This part carries all liquid passages of a 74 × 40 mm blood-test cartridge, closed below by a flat welded lid. Places are (x, y) from the cartridge's middle, with y along its length. It takes 35 to 50 µL of blood at (14.4, -31.2), 12 mm above the lid, and wicks 30 µL past a viewing point at (4.4, -13.5); a soft silicone plug, Ø1.8, then rises 1 mm from the lid, under the blood's entry, to shut it. A foil-backed blister, Ø19.4 × 0.18 at its flange, bursts downward at (0, 12.4) and gives 170 µL: 50 to dilute, 70 or more to wash. A camera above (-1.6, -21.6) reads 0.4 mm thick sensors. Also aboard are a Ø3 × 1 pellet and 220 µL of waste. Air at up to 0.5 bar comes through Ø3.5 membranes at (9.4, 31), (9.4, 2.7), (-12.5, 12.4), (-12.5, -16.5), (3.5, -5.8) and (14.4, 17). Ø2.4 posts pass at (14.4, 24), (-12.5, 18.3), (11.3, -15.5) and (-10, -32.7). The reader, the machine that runs the test, holds the cartridge by a spring ball, which needs a notch 0.7 mm deep in the right side at y = 27.

Optics decide the material: clear COC, with low fluorescence. I injection-mould a 2.2 mm plate with every channel drafted on its underside, and the funnel in one piece with it, so blood meets no seam on its way down.

The inlet is Ø1.6 and holds back 145 Pa at most. The coated 1.2 × 1.1 mm metering channel pulls about 175, so it drains the inlet. Its mouth is 0.3 mm high, which the rising plug can pass.

Necks of 0.3 × 0.2 mm stop liquid until air drives it. Buffer fills the diluent store through a wide feed first, then the 3.6 mm wide wash store through a fine one. A point 0.5 mm high in a 0.7 mm well bursts the foil, with the outlet cut into its side.

Sensors lie in a Ø5 × 0.5 chamber between passages 0.2 mm high, too low for them to leave. Four posts pen the pellet, and a 29 × 12 × 1.2 mm pocket takes the waste. Two pegs locate the lid.

CAD program (CadQuery, mm):

```python
"""Channel plate. Channels and chambers open downward, to be closed by the lid; the funnel and the vias lead up to the ports."""

import math

import cadquery as cq

LENGTH = 74
WIDTH = 40
HEIGHT = 15
CORNER = 5.5
LABEL_T = 0.2
LID_H, PLATE_T = 2.8, 2.2  # the layers under the housing
HOUSING_H = HEIGHT - LID_H - PLATE_T - LABEL_T
DRAFT = 0.5
ROOT_R = 0.4
PORT, PORT_D, THROAT_D = (14.4, -31.2), 5, 3
FILL = (4.4, -13.5)
WINDOW = (-1.6, -21.6)
BUFFER = (0, 12.4)
AIR_LEFT = -12.5
AIR_RIGHT = 9.4
WASTE_AIR, DILUENT_AIR, MIXER_AIR = (AIR_RIGHT, 31), (AIR_RIGHT, BUFFER[1]), (AIR_RIGHT, 2.7)
WASH_AIR, READ_AIR, METER_AIR = (AIR_LEFT, BUFFER[1]), (AIR_LEFT, -16.5), (3.5, -5.8)
AIR_PORTS = [WASTE_AIR, MIXER_AIR, WASH_AIR, READ_AIR, METER_AIR, DILUENT_AIR]
DILUENT_VENT = (PORT[0], 17)
VENTS = [*AIR_PORTS[:-1], DILUENT_VENT]
MEMBRANE_D = 3.5
MEMBRANE_SEAT, SEAT_PLAY = 0.12, 0.3
STAKES = [(PORT[0], 24), (AIR_LEFT, 18.3), (11.3, -15.5), (-10, -32.7)]
STAKE_HOLE_D = 2.8
FUNNEL_D = 6
MOUTH_H = 1.2
THROAT_H = 4
STEM_D = 1.7
INLET_D = 1.6
LID_T = 0.8
PEGS = [(17, -25), (16, 32)]
PEG_D = 1.6
PEG_LEAD = 0.3
DETENT_Y, DETENT_R, DETENT_DEPTH = 27, 2, 0.7  # a notch in the right side for the reader's spring ball
BLISTER_D, BLISTER_T, BLISTER_PLAY = 19.4, 0.13, 0.2  # the flange leaves a seal 3 wide
FOIL_T = 0.05  # push-through lidding: 0.02 of it is aluminium, the rest lacquer
BLISTER_SEAT = PLATE_T - BLISTER_T - FOIL_T
WELL_D, WELL_FLOOR_D, WELL_DEPTH = 10, 3.5, 0.7  # the foil spans the well, and bursts on the point at about 1.6 bar
PIERCER_D, PIERCER_H, POINT_D = 1, 0.5, 0.2
OUTLET = (BUFFER[0], BUFFER[1] - 0.65)  # it flutes the piercer's side, so the foil cannot seal on the point
VIA_D, VIA_DRAFT = 1, 3
VIAS = [(OUTLET, BLISTER_SEAT - WELL_DEPTH + PIERCER_H)] + [(at, PLATE_T - MEMBRANE_SEAT) for at in VENTS]
CHANNEL_DRAFT, BEND_R, DEEP = 5, 0.5, 1.2
NECK, WEIR, LEAD, LINK, METER = (0.3, 0.2), (2, 0.2), (1.1, 0.3), (0.5, 0.4), (1.2, 1.1)
STORE, WASH_STORE, MIXER = (2, DEEP), (3.6, DEEP), (6, DEEP)
RIGHT_X, MAIN_X, STORE_X, DRAIN_X = PORT[0], 8.8, 6, -16.8
TEE_Y, KNEE_Y, BRANCH_Y, WASH_Y, MIXER_Y, MAIN_Y, FEED_Y, WASTE_Y = -29, -18, -12.5, -6, -3, -1.5, 7, 28
NECK_L, MIXER_L, WEIR_L = 3, 8, 7
TEE, FEED = (RIGHT_X, TEE_Y), (OUTLET[0], FEED_Y)
READ_IN, READ_OUT = ((WINDOW[0], WINDOW[1] + side * WEIR_L / 2) for side in (1, -1))
CHANNELS = [
    (LEAD, [PORT, TEE]),  # shallow, so that the plug passes its mouth
    (METER, [TEE, (MAIN_X, TEE_Y), (MAIN_X, KNEE_Y), FILL]),  # coated to wet, and finer than the inlet, which it draws empty
    (LINK, [FILL, METER_AIR]),  # from the tee to this vent lie the 30 microlitres
    (NECK, [TEE, (RIGHT_X, TEE_Y + NECK_L)]),  # capillary stop for blood
    (LINK, [(RIGHT_X, TEE_Y + NECK_L), (RIGHT_X, MIXER_AIR[1]), MIXER_AIR]),  # blood line, and the mixer's air line
    (MIXER, [(RIGHT_X, MIXER_Y - MIXER_L / 2), (RIGHT_X, MIXER_Y + MIXER_L / 2)]),  # mixing chamber
    (LINK, [OUTLET, (OUTLET[0], MAIN_Y + NECK_L)]),  # buffer line
    (NECK, [(OUTLET[0], MAIN_Y + NECK_L), (OUTLET[0], MAIN_Y)]),  # capillary stop for buffer
    (METER, [FEED, (STORE_X, FEED_Y)]),  # wide feed: the diluent store fills first
    (STORE, [(STORE_X, FEED_Y), (RIGHT_X, FEED_Y), DILUENT_VENT]),  # diluent store
    (LINK, [FEED, (-STORE_X, FEED_Y)]),  # fine feed, which gives way before the stop does
    (WASH_STORE, [(-STORE_X, FEED_Y), (-STORE_X, WASH_Y), (AIR_LEFT, WASH_Y), WASH_AIR]),  # takes all the rest, with room to spare
    (LINK, [(RIGHT_X, BRANCH_Y), (MAIN_X, BRANCH_Y), (MAIN_X, MAIN_Y), (WINDOW[0], MAIN_Y), READ_IN]),  # main line
    (WEIR, [READ_IN, READ_OUT]),  # a weir at each end of the read chamber keeps the sensors in
    (LINK, [READ_OUT, (WINDOW[0], TEE_Y)]),
    (STORE, [(WINDOW[0], TEE_Y), (AIR_LEFT, TEE_Y), READ_AIR]),  # holding channel
    (LINK, [READ_AIR, (DRAIN_X, READ_AIR[1]), (DRAIN_X, WASTE_Y)]),  # drain
]
WASTE, WASTE_L, WASTE_W, WASTE_R = (-3, WASTE_Y), 29, 12, 2
PELLET = (RIGHT_X, MIXER_Y)
PELLET_D = 3
PEN_POST_D = 1
READ_D, READ_DEPTH = 5, 0.5  # the sensors lie loose in one layer, and the reader knows each by its shape


def post(at, d, low, high, lean=-DRAFT):
    """A round prism, d across at its top."""
    height = high - low
    foot_r = d / 2 + height * math.tan(math.radians(lean))
    return cq.Solid.makeCone(foot_r, d / 2, height, cq.Vector(*at, low))


def track(route, width):
    """A strip with round ends and bends along a route."""
    points = [cq.Vector(*at) for at in route]
    if len(points) > 2:
        path = cq.Wire.makePolygon(points).fillet(width / 2 + BEND_R)
        return cq.Workplane("XY").newObject(path.offset2D(width / 2)).toPending()
    start, end = points
    run = end - start
    angle = math.degrees(math.atan2(run.y, run.x))
    return cq.Workplane("XY", origin=(start + end) * 0.5).slot2D(run.Length + width, width, angle)


def notched_outline():
    """The outline of the plate, with the detent's notch."""
    return (
        cq.Sketch()
        .rect(WIDTH, LENGTH)
        .vertices()
        .fillet(CORNER)
        .reset()
        .push([(WIDTH / 2 + DETENT_R - DETENT_DEPTH, DETENT_Y)])
        .circle(DETENT_R, mode="s")
    )


def hollow(plan, depth):
    """The room of a channel or chamber, drafted, and rounded at its ceiling."""
    return plan.extrude(depth, taper=CHANNEL_DRAFT).faces(">Z").edges().fillet(depth / 3)


top = PLATE_T + HOUSING_H
throat, stem = top - MOUTH_H, top - MOUTH_H - THROAT_H

plate = cq.Workplane("XY").placeSketch(notched_outline()).extrude(PLATE_T, taper=DRAFT)
for (width, depth), route in CHANNELS:
    plate = plate.cut(hollow(track(route, width), depth))

# Waste pocket, read chamber, and four posts that pen the pellet
waste = cq.Workplane("XY", origin=(*WASTE, 0)).placeSketch(
    cq.Sketch().rect(WASTE_L, WASTE_W).vertices().fillet(WASTE_R)
)
plate = plate.cut(hollow(waste, DEEP))
chamber = cq.Workplane("XY", origin=(*WINDOW, 0)).circle(READ_D / 2)
plate = plate.cut(hollow(chamber, READ_DEPTH))
pen_post = post((0, 0), PEN_POST_D, 0, DEEP, -CHANNEL_DRAFT)
plate = plate.union(
    cq.Workplane("XY", origin=(*PELLET, 0))
    .polarArray((PELLET_D + SEAT_PLAY + PEN_POST_D) / 2, 45, 360, 4)
    .eachpoint(lambda loc: pen_post.moved(loc), True)
)

# Pegs for the lid, and holes for the stakes
for at in PEGS:
    plate = plate.union(post(at, PEG_D, -LID_T, 0))
plate = plate.faces("<Z").edges().chamfer(PEG_LEAD)
for at in STAKES:
    plate = plate.cut(post(at, STAKE_HOLE_D, 0, PLATE_T, DRAFT))

# Funnel, down to the plug's seat
plate = plate.union(post(PORT, FUNNEL_D, PLATE_T, top, DRAFT))
plate = plate.edges(cq.selectors.NearestToPointSelector((*PORT, PLATE_T))).fillet(ROOT_R)
bore = (
    cq.Workplane("XZ", origin=(*PORT, 0))
    .polyline(
        [
            (0, 0),
            (INLET_D / 2, 0),
            (INLET_D / 2, PLATE_T),
            (STEM_D / 2, stem),
            (THROAT_D / 2, throat),
            (PORT_D / 2, top),
            (0, top),
        ]
    )
    .close()
    .revolve(360, (0, 0, 0), (0, 1, 0))
)
plate = plate.cut(bore)

# Seats for membranes and blister, the piercer in its well, and the vias
plate = plate.cut(
    cq.Workplane("XY", origin=(0, 0, PLATE_T - MEMBRANE_SEAT))
    .pushPoints(VENTS)
    .circle((MEMBRANE_D + SEAT_PLAY) / 2)
    .extrude(MEMBRANE_SEAT)
)
plate = plate.cut(post(BUFFER, BLISTER_D + BLISTER_PLAY, BLISTER_SEAT, PLATE_T))
well_floor = cq.Vector(*BUFFER, BLISTER_SEAT - WELL_DEPTH)
plate = plate.cut(cq.Solid.makeCone(WELL_FLOOR_D / 2, WELL_D / 2, WELL_DEPTH, well_floor))
plate = plate.union(cq.Solid.makeCone(PIERCER_D / 2, POINT_D / 2, PIERCER_H, well_floor))
for at, height in VIAS:
    plate = plate.cut(post(at, VIA_D, 0, height, VIA_DRAFT))

result = plate
```
